The control board of an outdoor tracked vehicle is to be taken out from below without opening the main electrics box. The box has a steel shelf with an opening of 116 x 96 mm, and round the same centre four M5 nuts at 110 x 114 mm, the first figure along the long side; a 2 mm rubber gasket goes between the shelf and this part. It carries a circuit board of 110 x 90 mm on M3 standoffs, 16 mm high, at 100 x 80 mm, and closes the opening against spray from the tracks, 300 a year.

The board comes out with its cover, so the cover is also its mounting plate. The 110 x 90 mm board passes the opening with 3 mm on every side.

The plate is 140 x 132 mm. It overlaps the opening by 12 mm at the ends and by 18 mm along the sides where the screws sit, so the gasket has an unbroken band on both sides of each screw hole. At 3 mm thick it stays flat enough between four screws to press the rubber evenly.

I use DC01 because the standoffs are self-clinching and need a sheet softer than themselves. They are pressed into four drilled 4.2 mm holes and end flush underneath. I order the blind kind, closed at that end, because four threads that run right through would lead spray up to the board. They fit the same 4.2 mm holes, and M3 x 6 screws hold the board without reaching the closed end. The outline and the four 5.5 mm screw holes are laser cut, and the corners are rounded to 8 mm.

The model, in FreeCAD:

```python
"""Board hatch. Carries the control board, and drops out of the box's shelf with it."""

import FreeCAD as App
import Part
from FreeCAD import Vector

CLEARANCE_HOLE = {3: 3.4, 4: 4.5, 5: 5.5, 6: 6.6, 8: 9, 10: 11}
LUG_R = 8
BOX_T = 3
CASE_SCREW = 5
BOARD_GRID = (100, 80)
HATCH_SIZE = (140, 132)
HATCH_GRID = (110, 114)
STANDOFF_D = 4.2  # for blind self-clinching standoffs M3, closed underneath against spray


def grid_holes(grid, diameter):
    """Four cylinders through the plate, on the corners of a centred grid."""
    return [
        Part.makeCylinder(diameter / 2, BOX_T + 2, Vector(x, y, -1))
        for x in (-grid[0] / 2, grid[0] / 2)
        for y in (-grid[1] / 2, grid[1] / 2)
    ]


hatch = Part.makeBox(*HATCH_SIZE, BOX_T, Vector(-HATCH_SIZE[0] / 2, -HATCH_SIZE[1] / 2, 0))
corners = [e for e in hatch.Edges if abs(e.CenterOfMass.z - BOX_T / 2) < 0.01]
hatch = hatch.makeFillet(LUG_R, corners)
hatch = hatch.cut(grid_holes(HATCH_GRID, CLEARANCE_HOLE[CASE_SCREW]))
hatch = hatch.cut(grid_holes(BOARD_GRID, STANDOFF_D))

result = hatch
Part.show(result)
```
